- The fixed inner length of a folding drone arm, from the body to the hinge.
- Datum: the drone's centre, with x along the arm.
- Body end: a stop screw touches the tube's end at x = 90. Two clamps, each 10 mm long, grip it at x = 105 and 160. An M3 screw enters from above at x = 105.
- Hinge end: a moulded socket covers x = 306 to 356. Eight 4 mm rivets hold it, at x = 316 and 346, from top, bottom and both sides.
- Clamps and socket will be shaped to the tube. The section may be up to 38 mm high and wide.
- Inside: an 8 mm lead with a plug of 21 x 10.5 mm must pass.
- Load: 150 N upward at x = 815. The tube must not turn in its clamps.
- Outdoors, in spray. 12,000 a year.

The tube must carry bending and stay upright, so I choose an octagon. Its flats stop it from turning without relying on friction, and give the rivets level seats.

It is 36 mm across flats with a 1.5 mm wall. The moment is greatest at the outer clamp's face: 150 N x 650 mm = 97.5 N m. With a section modulus of about 1,720 mm³ that makes 57 MPa, around a fifth of the yield of 6061-T6. The 33 mm inside passes the plug easily.

At 12,000 a year an extrusion die pays, and each tube is then only sawn to 266 mm, drilled in a jig and anodised. The corners are rounded to 3 mm outside.

Eight 4.1 mm holes take the rivets. A single 3.4 mm hole on top, at x = 105, takes the screw that stops the tube from pulling out.

CAD program (build123d, mm):

```python
"""Inner tube."""

from build123d import *

CLEAR = {3: 3.4, 4: 4.5, 6: 6.6}
CLAMP_AT = (105, 160)
INNER_AF, INNER_CORNER, INNER_R, INNER_WALL, INNER_FROM, INNER_TO = 36, 8, 3, 1.5, 90, 356
RIVET_X = (316, 346)
RIVET_HOLE = 4.1
DOWN = (Align.CENTER, Align.CENTER, Align.MAX)


def anticlockwise(points):
    return points if sum(a[0] * b[1] - b[0] * a[1] for a, b in zip(points, [*points[1:], points[0]])) > 0 else points[::-1]


def inset(points, by):
    """A polygon with each side moved inward."""
    points, out = [Vector(p) for p in anticlockwise(points)], []
    for a, b, c in zip([points[-1], *points], points, [*points[1:], points[0]]):
        m, n = (Vector(0, 0, 1).cross(v).normalized() for v in (b - a, c - b))
        corner = b + (m + n) * (by / (1 + m.dot(n)))
        out.append((corner.X, corner.Y))
    return out


def octagon(across, corner):
    a, b = across / 2, across / 2 - corner
    return [(a, -b), (a, b), (b, a), (-b, a), (-a, b), (-a, -b), (-b, -a), (b, -a)]


def outline(points, plane=Plane.XY, radius=0):
    with BuildSketch(plane) as sketch:
        Polygon(*anticlockwise(points), align=None)
        if radius:
            fillet(sketch.vertices(), radius)
    return sketch.sketch


def hole(d, depth):
    Cylinder(d / 2, depth, align=DOWN, mode=Mode.SUBTRACT)


def facing(origin, way):
    """A place whose z points out of a face."""
    return Location(Plane(origin, z_dir=way))


TUBE_HALF = INNER_AF / 2
RIVET_WAYS = [(0, 0, 1), (0, 1, 0), (0, 0, -1), (0, -1, 0)]


def rivet_places(across):
    return [facing(Vector(x, 0, 0) + Vector(way) * across / 2, way) for x in RIVET_X for way in RIVET_WAYS]


def tube_section(by=0):
    return outline(inset(octagon(INNER_AF, INNER_CORNER), by), radius=INNER_R - by)


with BuildPart() as tube:
    with BuildSketch(Plane.YZ.offset(INNER_FROM)):
        add(tube_section())
        add(tube_section(INNER_WALL), mode=Mode.SUBTRACT)
    extrude(amount=INNER_TO - INNER_FROM)
    with Locations(*rivet_places(INNER_AF)):
        hole(RIVET_HOLE, INNER_WALL)
    with Locations((CLAMP_AT[0], 0, TUBE_HALF)):
        hole(CLEAR[3], INNER_WALL)

result = tube.part
```
